- Holds a satellite antenna level on the end of a slanting mast on a drone.
- Datum: middle of the antenna's lower face; x points outboard.
- Antenna: 24 g, 48 mm across at its base, 72 mm high. It has M3 threads at (0, ±17), and its coaxial lead of 2.4 mm leaves from the middle of its base.
- Mast: tube of 12 mm outside and 10 mm inside. It rises outboard at 32° above level and ends at x = −11.5, z = −21.2. The lead runs inside it.
- Loads: 3 g landings, wind in flight, rotor vibration.
- Rain and salt air.
- Two per craft, on opposite sides; 80 a year.

The awkward part is the angle: a level face has to meet a tube at 32°, with a lead turning the corner inside. Printed PA12 does that in one light piece and shades no antenna; milled, the slanted socket would need an extra set-up.

A 60 mm disc, 3 mm thick, takes the antenna on two screws from below. Under it a 20 mm hub runs into a 17 mm sleeve on the mast's line. The socket is 20 mm deep and 12.15 mm in bore, so the mast is glued in with a wall of 2.4 mm round it.

Past the mast's end a 9 mm way opens into a 12 mm hole from the top, so that the lead can bend. The head is symmetrical front to back, and turned half round it serves the other side. At 3 g the antenna pulls with only 0.7 N.

The part in FreeCAD (millimetres):

```python
"""Antenna head. Its origin is the middle of the face under the antenna."""

from math import cos, radians, sin

import FreeCAD as App
import Part
from FreeCAD import Vector

CLEARANCE = {3: 3.4, 4: 4.5}
MAST_D = 12
MAST_X = 120
MAST_Z0 = 568
MAST_KNEE_Z = 619
MAST_LEAN = 58
MAST_L = 128
GNSS_X = 240
GNSS_Z = 708
GNSS_DISC_D = 60
GNSS_DISC_T = 3
GNSS_SCREW_Y = 17
HEAD_SOCKET_L = 20
FAR = 1000


def polar(radius, angle):
    return radius * cos(radians(angle)), radius * sin(radians(angle))


def chamfered(points):
    """Corners (radius, length) of a turned outline; a third figure chamfers that corner."""
    out = []
    for k, (r, s, *size) in enumerate(points):
        if not size:
            out.append((r, s))
            continue
        for other in (points[k - 1], points[(k + 1) % len(points)]):
            way = Vector(other[0] - r, other[1] - s, 0).normalize() * size[0]
            out.append((r + way.x, s + way.y))
    return out


def turn(points):
    """Revolves a half section (radius, length) about z."""
    section = [Vector(r, 0, s) for r, s in chamfered(points)]
    face = Part.Face(Part.makePolygon(section + section[:1]))
    return face.revolve(Vector(0, 0, 0), Vector(0, 0, 1), 360)


MAST_WAY = polar(1, 90 - MAST_LEAN)
MAST_PATH = [(0, 0), (0, MAST_KNEE_Z - MAST_Z0), (MAST_L * MAST_WAY[0], MAST_KNEE_Z - MAST_Z0 + MAST_L * MAST_WAY[1])]

end = Vector(MAST_X + MAST_PATH[2][0] - GNSS_X, 0, MAST_Z0 + MAST_PATH[2][1] - GNSS_Z)
way = Vector(MAST_WAY[0], 0, MAST_WAY[1])
socket = end - way * HEAD_SOCKET_L

head = turn([(0, 0), (GNSS_DISC_D / 2, 0, 0.8), (GNSS_DISC_D / 2, -GNSS_DISC_T, 0.8), (10, -GNSS_DISC_T, 2), (10, -24, 4), (0, -24)])
head = head.fuse(Part.makeCylinder((MAST_D + 5) / 2, HEAD_SOCKET_L + 12, socket, way)).removeSplitter()
head = head.cut(Part.makeCylinder((MAST_D + 0.15) / 2, HEAD_SOCKET_L, socket, way))
head = head.cut(Part.makeCylinder((MAST_D - 3) / 2, 26, end - way * 13, way))
head = head.cut(Part.makeCylinder(MAST_D / 2, 18, Vector(0, 0, -18)))
for y in (-GNSS_SCREW_Y, GNSS_SCREW_Y):
    head = head.cut(Part.makeCylinder(CLEARANCE[3] / 2, FAR, Vector(0, y, -FAR / 2)))

result = head.removeSplitter()
Part.show(result)
```
